In an adjustable leg brace this rod links the hip to the knee, and sets the thigh's length and rotation; 200 are needed a year. Its upper end stands on the seat of a 20 mm clamp bore 28 mm deep, where a fixed 4.5 mm key in front, 12.5° outward of straight ahead and 9 mm below the seat, must limit rotation to 35°: 5° inward and 30° outward. Below, it slides in a 20 mm tube whose own 4.5 mm key, at the side, reaches to 8 mm from the axis, must stop the slide at both ends, and lies 39 mm below the seat at the shortest setting and 129 mm at the longest; the tube's mouth is 10 mm above that key. At the shortest setting a disc turns 179 mm below the seat. Fore-and-aft bending reaches 129 N m, and the therapist needs to read the length.

Bending decides the section. The rod is turned from drawn 7075 tube to 19.95 mm, which slides in the 20 mm bore, and keeps a 13 mm hole: 129 N m / 639 mm³ = 202 MPa, well under yield.

Its length of 176 mm is caught between two limits. At the longest setting 57 mm remains in the tube. At the shortest, the end clears the turning disc by about 3 mm.

A closed keyway, 4.6 mm wide, lets the side key travel 90 mm, and its ends are the stops. Its floor lies 7.6 mm from the axis, so it doesn't break into the bore. Keyway and scale lie on opposite sides, near the neutral axis for fore-and-aft bending. The scale is nine marks, 10 mm apart and 0.3 mm deep.

In front, 9 mm below the top, a window about 10 mm wide gives the upper key its 35°. It cuts through the wall, but sits inside the clamp, above the point of greatest bending.

The model, in CadQuery:

```python
"""Thigh rod."""

import math
import cadquery as cq

THIGH = 440
ABDUCTION_DROP = 130
ROTATION_RANGE = (-5, 30)
THIGH_TRAVEL = (-55, 35)
ROD_D = 20
ROD_BORE = 13
STRUT_PLAY = 0.05
COLLAR_KEY_Z = 20
KEY_D = 4.5
KEY_TOP = 17.5
KEY_L = (7, 9.5)
THIGH_COLLAR_Z = 178
THIGH_ROD_L = 176
YOKE_SEAT = -18
YOKE_KEY_Z = -27

THIGH_ROD_KEY = THIGH - ABDUCTION_DROP + YOKE_SEAT - THIGH_COLLAR_Z - COLLAR_KEY_Z   # the key screw, below the rod's top


def rod_features(length, keyway, ticks):
    """A closed keyway, whose ends stop the slide, and a scale lie on the two sides, where the drives don't stress the rod."""
    radius = (ROD_D - STRUT_PLAY) / 2
    rod = (
        cq.Workplane("XZ")
        .polyline([
            (ROD_BORE / 2, -length),
            (radius - 0.5, -length),
            (radius, 0.5 - length),
            (radius, -0.5),
            (radius - 0.5, 0),
            (ROD_BORE / 2, 0),
        ])
        .close()
        .revolve(360, (0, 0, 0), (0, 1, 0))
    )
    width = KEY_D + 0.1
    floor = KEY_TOP - KEY_L[1] - 0.4
    key_slot = (
        cq.Workplane("YZ", origin=(floor, 0, -(keyway[0] + keyway[1]) / 2))
        .slot2D(keyway[1] - keyway[0] + width, width, 90)
        .extrude(ROD_D - floor)
    )
    scale = (
        cq.Workplane("YZ", origin=(0.3 - radius, 0, 0))
        .pushPoints([(0, -z) for z in ticks])
        .rect(16, 1.2)
        .extrude(-ROD_D)
    )
    return rod.cut(key_slot).cut(scale)


def make_thigh_rod():
    swing = math.radians(ROTATION_RANGE[1] - ROTATION_RANGE[0]) / 2 + math.asin(KEY_D / ROD_D)
    window = (ROD_D * math.sin(swing) - KEY_D - 0.1) / 2
    rod = rod_features(THIGH_ROD_L, [THIGH_ROD_KEY + t for t in THIGH_TRAVEL], range(34, 120, 10))
    yoke_slot = (
        cq.Workplane("XZ", origin=(0, 3, YOKE_KEY_Z - YOKE_SEAT))
        .slot2D(2 * window + KEY_D + 0.1, KEY_D + 0.1)
        .extrude(-(ROD_D - 3))
    )
    return rod.cut(yoke_slot)


result = make_thigh_rod()
```
